A wall finishing robot carries its battery under its chassis plate, and this part holds it there. Datum: the plate's underside over the battery's middle; x to the robot's right, y forward, z down.

- Battery: 620 (x) × 420 (y) × 200 mm high, 80 kg, with M8 threads in its base at x ±260, y ±160. Allow twice its weight for bumps.
- Plate: M8 threads at x −120, 0 and 120, y ±262.
- Wheel motors swing past below z 234. From z 147 down, the rear wheels reach y −250.
- Separate plates, 472 wide, will be welded in to close both ends; their outer faces lie at x ±339.
- A service connector sits on the rear side at x 235, z 132. It needs a 36 mm cable hole and two M4 screws 81 apart, one above the other.
- Wet, dirty floors.
- 100 a year.

The part is a hanging tray that must stay shallow. I fold it from one 4 mm sheet of S235, laser cut with all its holes, to a hat section. The two lips take the six M8 screws, and no seam carries the battery's weight.

The section is 480 mm wide outside, which leaves 26 mm on either side of the battery. Its rear wall at y −240 clears the wheels by 10 mm, and the lips lie above them. The tray is 222 mm deep, so its underside clears the wheel motors by 12 mm, or 4 mm under the battery's screw heads.

At twice the battery's weight each side carries 785 N, 80 mm from the wall. Over the 678 mm length that gives 785 × 80 / (678 × 4² / 6) = 35 MPa, far below yield even before the end plates help.

Against the wet, the tray is painted once its ends are welded in. Without a drain, water that gets in would stay round the battery, so the floor has four 10 mm holes at x ±322, y ±150, just beyond the battery's ends.

The part in FreeCAD (millimetres):

```python
"""Battery box. The origin is on the floor, 100 forward of the battery's middle, and z points up; the plate's underside is at z 417."""

import math
import FreeCAD as App
import Part
from FreeCAD import Vector

CLEAR = {4: 4.5, 8: 9}  # ISO 273, medium
PLATE_Z = 417


class BATTERY_BOX:
    x = 339
    y0 = -340
    y1 = 140
    z = 195
    t = 4
    lip = 34
    screw_xs = (-120, 0, 120)
    drains = (322, 150)
    drain_d = 10


class BATTERY:
    feet = (260, 160)


class BATTERY_PLUG:
    w = 105
    x = 235
    z = 285
    hole = 36


X = Vector(1, 0, 0)
Y = Vector(0, 1, 0)
Z = Vector(0, 0, 1)


def grid(xs, ys, z=0):
    return [Vector(x, y, z) for x in xs for y in ys]


def both(v):
    return (-v, v)


def bore(places, d, depth, axis=Z):
    """A hole along the axis from each place."""
    return [Part.makeCylinder(d / 2, depth, p, axis) for p in places]


def rounded(points, radii):
    """The face inside a closed outline, with a radius at each point; 0 keeps the corner sharp."""
    corners = []
    for k, (p, r) in enumerate(zip(points, radii)):
        if r == 0:
            corners.append([p])
            continue
        back = (points[k - 1] - p).normalize()
        ahead = (points[(k + 1) % len(points)] - p).normalize()
        half = back.getAngle(ahead) / 2
        start = p + back * (r / math.tan(half))
        middle = p + (back + ahead).normalize() * (r / math.sin(half) - r)
        end = p + ahead * (r / math.tan(half))
        corners.append([start, middle, end])
    edges = []
    for corner, following in zip(corners, corners[1:] + corners[:1]):
        if len(corner) == 3:
            edges.append(Part.Arc(*corner).toShape())
        edges.append(Part.LineSegment(corner[-1], following[0]).toShape())
    return Part.Face(Part.Wire(edges))


def folded(t, *corners):
    """The section of a bent sheet in the YZ plane, t thick to the left of the corners (y, z); the inside radius is t."""
    line = [Vector(0, y, z) for y, z in corners]
    lefts = [X.cross(q - p).normalize() for p, q in zip(line, line[1:])]
    other = [p + (a + b) * (t / (1 + a.dot(b))) for p, a, b in zip(line, [lefts[0], *lefts], [*lefts, lefts[-1]])]
    line_radii = [0] * len(line)
    other_radii = [0] * len(line)
    for k in range(1, len(line) - 1):
        line_outside = lefts[k - 1].cross(lefts[k]).x > 0
        line_radii[k], other_radii[k] = (2 * t, t) if line_outside else (t, 2 * t)
    return rounded(line + other[::-1], line_radii + other_radii[::-1])


def battery_box_screws(z):
    b = BATTERY_BOX
    return grid(b.screw_xs, (b.y0 - b.lip + 12, b.y1 + b.lip - 12), z)


def battery_feet(z):
    return grid(both(BATTERY.feet[0]), both(BATTERY.feet[1]), z)


BATTERY_AT = Vector(0, (BATTERY_BOX.y0 + BATTERY_BOX.y1) / 2, BATTERY_BOX.z + BATTERY_BOX.t)
BATTERY_PLUG_AT = Vector(BATTERY_PLUG.x, BATTERY_BOX.y0, BATTERY_PLUG.z)

b = BATTERY_BOX
section = folded(b.t, (b.y0 - b.lip, PLATE_Z - b.t), (b.y0, PLATE_Z - b.t), (b.y0, b.z), (b.y1, b.z), (b.y1, PLATE_Z - b.t), (b.y1 + b.lip, PLATE_Z - b.t))
box = section.translated(X * -b.x).extrude(X * (2 * b.x))

holes = bore(battery_box_screws(PLATE_Z - b.t), CLEAR[8], b.t)
holes += bore([BATTERY_AT + p for p in battery_feet(-b.t)], CLEAR[8], b.t)
holes += bore([BATTERY_AT + p for p in grid(both(b.drains[0]), both(b.drains[1]), -b.t)], b.drain_d, b.t)  # water runs out beyond the battery's ends
holes += bore([BATTERY_PLUG_AT + Z * v for v in both(BATTERY_PLUG.w / 2 - 12)], CLEAR[4], b.t, Y)
holes += bore([BATTERY_PLUG_AT], BATTERY_PLUG.hole, b.t, Y)

result = box.cut(holes)
Part.show(result)
```
